The mechanic reaches the robot's brakes through an opening in the back of its tower, which slopes 39° from upright. Design the cover, 20 a year. Datum: middle of the opening's upper edge, measuring down the slope.

The opening is 282 mm long. The tower's side walls are 142 mm off the centreline at the top and 215 at the bottom. Above, a steeper cap ends 3.5 mm short of the datum and sheds rain. Below, the body's tail slopes away.

The side walls' flanges have M5 threads 19 mm down at ±134 and 212 mm down at ±184, for thumb screws. Two 5 mm pins that carry the cover while it is unscrewed get welded to its inner face, 184 mm down at ±177, and drop into holes in those flanges. One person lifts it off, bare-handed.

A flat sheet is enough here, because the flanges support it along both sides. I take 1.2 mm DC01, laser cut and powder coated, about 1.1 kg, so one person handles it easily.

Rain shapes the two ends. At the top a tongue runs 12 mm on past the datum, behind the cap's lower edge, so water falls from the cap onto the cover and not into the seam. At the bottom the sheet overhangs the opening by 24 mm and drips onto the tail. Along the sides it stands 1 mm past the walls and covers their edges.

The four screw holes are 6.6 mm for M5, since folded walls never land exactly. The corners have 4 mm radii, and the long edges are brushed to a 0.3 mm break on both faces, because bare hands grip them.

The model, in OpenSCAD:

```openscad
/*
Hatch, at its slope as on the robot: x points to the rear, z up, and the origin is the brief's datum, on the outer face.

KINK and HEEL, the opening's upper and lower edge, and all heights count from the robot's own origin, on the floor midway between its axles.
*/

$fn = 96;

SIDES = [-1, 1];  // left, right

WIDE_HOLE = 6.6;  // for M5, across the scatter of folds and welds
EDGE_BREAK = 0.3;  // brushed onto the long cut edges, on both faces
SHELL_T = 1.2;
SHELL_SCREW_IN = 13;
SHELL_Z0 = 389;
SHELL_Z1 = 763;
SHELL_HALF0 = 215;
SHELL_HALF1 = 90;
LEAN = atan2(SHELL_HALF0 - SHELL_HALF1, SHELL_Z1 - SHELL_Z0);
KINK = [229, 608];
HEEL = [406, SHELL_Z0];
SHELL_EAVE = 1;
HATCH_OVERHANG = 24;
SEAM = 0.5;
HATCH_TUCK = 12;
HATCH_SCREW_Z = [443, 593];

CORNER_R = 4;
TONGUE_ROOT = 20;  // how far the tongue runs on into the panel
PITCH = atan2(KINK[1] - HEEL[1], HEEL[0] - KINK[0]);  // the panel's fall toward the rear

// Half the shell's width at height z.
function shell_half(z) = SHELL_HALF0 - (z - SHELL_Z0) * tan(LEAN);

// Half the width that covers the sides' edges, along from KINK toward HEEL.
function cover_half(along) = shell_half(KINK[1] - along * sin(PITCH)) + SHELL_EAVE;

// The corners of a flat cover, along from KINK toward HEEL and across.
function cover_outline(start, end) = [
    [start, -cover_half(start)],
    [end, -cover_half(end)],
    [end, cover_half(end)],
    [start, cover_half(start)]
];

// A convex outline with round corners, drawn in by inset.
module rounded(outline, inset = 0) {
    offset(r = CORNER_R - inset)
        offset(delta = -CORNER_R)
            polygon(outline);
}

// A flat of sheet below z = 0, its edges broken on both faces.
module flat_sheet(outline, t, size) {
    hull() {
        translate([0, 0, -t + size])
            linear_extrude(t - 2 * size)
                rounded(outline);
        translate([0, 0, -t])
            linear_extrude(t)
                rounded(outline, size);
    }
}

// Round holes for the screws into the shell's sides.
module screw_holes(d, reach) {
    for (z = HATCH_SCREW_Z, s = SIDES)
        translate([(KINK[1] - z) / sin(PITCH), s * (shell_half(z) - SHELL_SCREW_IN), 0])
            cylinder(d = d, h = 2 * reach, center = true);
}

module hatch() {
    outline = cover_outline(SEAM, norm(HEEL - KINK) + HATCH_OVERHANG);
    tongue = shell_half(KINK[1] + HATCH_TUCK) - 2;
    tip = [
        [-HATCH_TUCK, -tongue],
        [TONGUE_ROOT, -tongue],
        [TONGUE_ROOT, tongue],
        [-HATCH_TUCK, tongue]
    ];

    rotate([0, PITCH, 0])
        difference() {
            union() {
                flat_sheet(outline, SHELL_T, EDGE_BREAK);
                flat_sheet(tip, SHELL_T, EDGE_BREAK);
            }
            screw_holes(WIDE_HOLE, 2 * SHELL_T);
        }
}

hatch();
```
